This piece leads gas from a vacuum valve's round housing to its pipe flange. Each valve has two, so 800 a year.

Measure from the housing's vertical axis, along the port's horizontal axis. The housing wall is 42.7 mm outside and 39.4 mm inside, with a round 31.1 mm opening centred on the port. The flange has a 25.5 mm socket whose floor is at 47.9 mm, and a 22.8 mm bore beyond it.

The joint with the housing must be vacuum-tight, with no crevice on the inside, and gas should turn into the port easily. The tube helps carry a 1.2 kg valve, and a strong hand on the wheel adds 5 N m about the housing's axis. Expect high vacuum inside, air outside and baking at 150 °C.

A plain tube butted against a round wall puts its weld in the sharp corner, which is hard to reach and to fuse right through. I give the tube a foot instead: a 31 mm round piece of the housing wall, 1.65 mm thick and curved like it. The weld then runs between two edges of equal thickness, away from the corner.

The tube is 25.4 mm outside to suit the socket and 22.8 mm inside to run flush with the flange. Its 1.3 mm wall has a section modulus of 564 mm³, so 5 N m bends it at only 9 MPa.

Outside, a 2.5 mm radius blends tube into foot. Inside, the mouth flares at 3.8 mm. The difference is the tube's own wall, so thickness stays nearly even round the bend.

It is 304L, turned from thick tube, with saddle and blends milled by ball cutter. A small chamfer on the outer end clears the socket's corner.

CAD program (CadQuery, mm):

```python
"""Port tube. Along x, with its origin on the body's axis."""

import cadquery as cq

BREAK = 0.3  # chamfer on thin ends, which clears the corner of their socket
CF_BORE = 22.8
CF_LIP = 4.2  # front face to the tube's end
PORT_FACE = 52.1  # body axis to each front face
PORT_D, PORT_BORE, BLEND_R = 25.4, CF_BORE, 2.5
MOUTH_R = 3.8  # the bore flares into the body
PORT_END = PORT_FACE - CF_LIP
SADDLE_D = 31
BODY_D = 42.7
BODY_BORE = 39.4

# the cylinders' seams face -x, away from the port
body_plane = cq.Plane(origin=(0, 0, 0), xDir=(-1, 0, 0), normal=(0, 0, 1))
body = cq.Workplane(body_plane).cylinder(2 * SADDLE_D, BODY_D / 2)
body_bore = cq.Workplane(body_plane).cylinder(2 * SADDLE_D, BODY_BORE / 2)

port = cq.Workplane("YZ").circle(PORT_D / 2).extrude(PORT_END)
port_bore = cq.Workplane("YZ").circle(PORT_BORE / 2).extrude(PORT_END)
saddle = cq.Workplane("YZ").circle(SADDLE_D / 2).extrude(PORT_END)

# the edge where the port's bore meets the body's bore
mouth = cq.selectors.BoxSelector(
    (0, -PORT_D / 2, -PORT_D / 2),
    (BODY_D / 2, PORT_D / 2, PORT_D / 2),
    boundingbox=True,
)

tube = (
    body.union(port)
    .faces(">X")
    .edges()
    .chamfer(BREAK)
    .edges("%BSPLINE")
    .fillet(BLEND_R)
    .cut(body_bore)
    .cut(port_bore)
    .edges(mouth)
    .fillet(MOUTH_R)
    .intersect(saddle)
)

result = tube
```
